A home robot's stop button, on its left flank. People hit it in a hurry, anywhere on its face. Datum: the switch plunger's axis, with x outward from the robot's middle.
- Opening in the body shell: upright slot, 33.2 x 51.2 mm. The skin there lies about 91 mm out, slightly curved; the button must continue it.
- Plunger: 5 mm, end at x = 85. It has a neck of 4.2 mm diameter behind a knob 2.6 to 3 mm long.
- Two steel pins of 3 mm stand 20.5 mm above and below the plunger, and reach from the frame's face at x = 63 to x = 81.
- Stroke 1.5 mm; it must not jam when pressed at its edge.
- It goes on from outside, and comes off the same way before the shell is removed.
- 1,500 a year.

An off-centre push is the hard case: the 5 mm plunger alone would let a 50 mm face tilt and bind. Two sleeves on the button's back therefore slide on the steel pins, with 19 mm of engagement and 3.1 mm holes that widen slightly toward the mouth for draft. The sleeves end 3 mm from the frame, twice the stroke.

The worst push is at the top or bottom end, 25 mm from the plunger, and dry PC-ABS on steel has a friction of about 0.35. Pins that end at x = 81 would give 15 mm of engagement: 2 x 0.35 x 25 / 15 = 1.2, and anything over 1 sticks. The frame's designer is therefore asked for pins 4 mm longer, 28 mm in all, which reach x = 85. The holes are drawn to suit: they reach x = 87.5, which leaves 1 mm beyond the pins at full stroke. That gives 19 mm of engagement and 0.9 when dry, which leaves the switch less than a tenth of the push. The pins are therefore greased too, before the button goes on: a PTFE grease that is safe for PC-ABS, with a friction of about 0.15, brings it down to 0.4.

The face is a 32 x 50 mm slot, about half a millimetre clear of the opening all round, and its front follows the body's skin.

Two fingers, 5 mm wide and 1 mm thick, snap over the plunger's knob. Their lips hold it by about 0.4 mm a side, which strains them about 2 %. Both sides of the lip slope, so the button pushes on by hand and pulls off again. Its flush face gives fingers no grip, so a 30 mm suction cup draws it off, against nearly 30 N. A small block between the fingers bears on the plunger's end, so a blow goes straight into the switch and not through the fingers.

It is moulded in PC-ABS and painted red, as ISO 13850 asks of emergency stops. In the shell's colour it would be wrong for a stop: flush with the shell and as pale, the button would be hard to find in a hurry.

The part in CadQuery (millimetres):

```python
"""Left button, in the robot's frame: X outward from its middle, Y to the rear, Z up from the floor. The plunger's axis is at y = -10, z = 741."""

import math
import cadquery as cq

DRAFT = 1
RIB_DRAFT = 0.6
# the torso's rows round the button: z, half, y0, y1, nose, r_front, r_back, crown
TORSO = ((606, 89, -66, 78, 12, 20, 22, 11), (650, 90, -73, 92, 5, 18, 26, 9), (720, 91, -81, 100, 6, 17, 25, 11),
         (790, 92, -84, 105, 7, 17, 22, 12), (836, 89, -80, 103, 8, 20, 22, 14))
BUTTON, BUTTON_AT = (32, 50), (-10, 741)
GUIDE_PIN, GUIDE_Z, GUIDE_X = (3, 28), 20.5, 66  # two greased pins in the rail guide each button
RAIL_X = 57
RAIL_T = 6


def trunk_side(z, half, y0, y1, nose, r_front, r_back, crown):
    """Control points of the torso's left side at height z, from front to rear."""
    y = (y0 + y1) / 2
    side = [(half - nose, y0 + crown), (half - nose * 0.3, min(y0 + crown + 1.5 * r_front, y - 4)), (half - 0.7, y),
            (half + 1.4, min(max(y1 - 1.5 * r_back, y + 4), 60))]
    return [cq.Vector(x, y, z) for x, y in side]


def trunk_section(net, s):
    """A level section of the torso's left side, closed by a straight back at x = 70."""
    k = min(int(s), len(net) - 4)
    t = s - k
    weights = ((1 - t) ** 3 / 6, t ** 3 / 2 - t * t + 2 / 3, (1 + 3 * t * (1 + t - t * t)) / 6, t ** 3 / 6)
    a, b, c, d = [sum((p * w for p, w in zip(points, weights)), cq.Vector()) for points in zip(*net[k:k + 4])]
    front, rear = (a + b * 4 + c) * (1 / 6), (b + c * 4 + d) * (1 / 6)
    inner_front, inner_rear = cq.Vector(70, front.y, front.z), cq.Vector(70, rear.y, rear.z)
    return cq.Wire.assembleEdges([
        cq.Edge.makeBezier([front, (b * 2 + c) * (1 / 3), (b + c * 2) * (1 / 3), rear]),
        cq.Edge.makeLine(rear, inner_rear),
        cq.Edge.makeLine(inner_rear, inner_front),
        cq.Edge.makeLine(inner_front, front),
    ])


def trunk(rows):
    """The part of the torso behind the button's face."""
    net = [trunk_side(*row) for row in rows]
    steps = 8 * (len(net) - 3)
    return cq.Workplane(obj=cq.Solid.makeLoft([trunk_section(net, i / 8) for i in range(steps + 1)]))


RAIL_FACE = RAIL_X + RAIL_T
GUIDE_PINS = [(BUTTON_AT[0], BUTTON_AT[1] + way * GUIDE_Z) for way in (1, -1)]
SWITCH_H = 14
STEM = (5, 12)
STEM_SUNK = 4
STEM_HELD = 5
STEM_X = RAIL_FACE + SWITCH_H - STEM_SUNK

BUTTON_BACK, FINGER = 87, (5, 1)  # two fingers snap over the plunger's knob: their width and thickness


def make_button():
    (y, z), (width, thick), r, end = BUTTON_AT, FINGER, STEM[0] / 2 + 0.03, STEM_X + STEM[1] + 0.03
    neck, back = end - STEM_HELD + 0.5, BUTTON_BACK + 0.5
    finger = [(back, r), (end - 2.6, r), (end - 3, r - 0.4), (neck + 0.6, r - 0.4), (neck, r), (neck, r + thick), (back, r + thick + 0.1)]
    button = (
        cq.Workplane("YZ", origin=(BUTTON_BACK, y, z))
        .slot2D(BUTTON[1], BUTTON[0], 90)
        .extrude(95 - BUTTON_BACK, taper=-DRAFT)
        .intersect(trunk(TORSO))
    )
    for side in (1, -1):
        button = button.union(
            cq.Workplane("XZ", origin=(0, y, 0))
            .polyline([(x, z + side * out) for x, out in finger])
            .close()
            .extrude(width / 2, both=True)
        )
    button = button.union(cq.Workplane("YZ", origin=(end, y, z)).rect(width, 2).extrude(back - end))

    length = back - GUIDE_X
    guides = cq.Workplane("YZ", origin=(GUIDE_X, 0, 0)).pushPoints(GUIDE_PINS)
    tubes = guides.circle(GUIDE_PIN[0] / 2 + 1.3).extrude(length, combine=False, taper=-RIB_DRAFT)
    mouth = GUIDE_PIN[0] / 2 + 0.05 + length * math.tan(math.radians(RIB_DRAFT))
    bores = (
        cq.Workplane("YZ", origin=(GUIDE_X, 0, 0))
        .pushPoints(GUIDE_PINS)
        .circle(mouth)
        .extrude(length, combine=False, taper=RIB_DRAFT)
    )  # 2.5 past the pins' ends, for the stroke
    return button.union(tubes).cut(bores)


result = make_button()
```
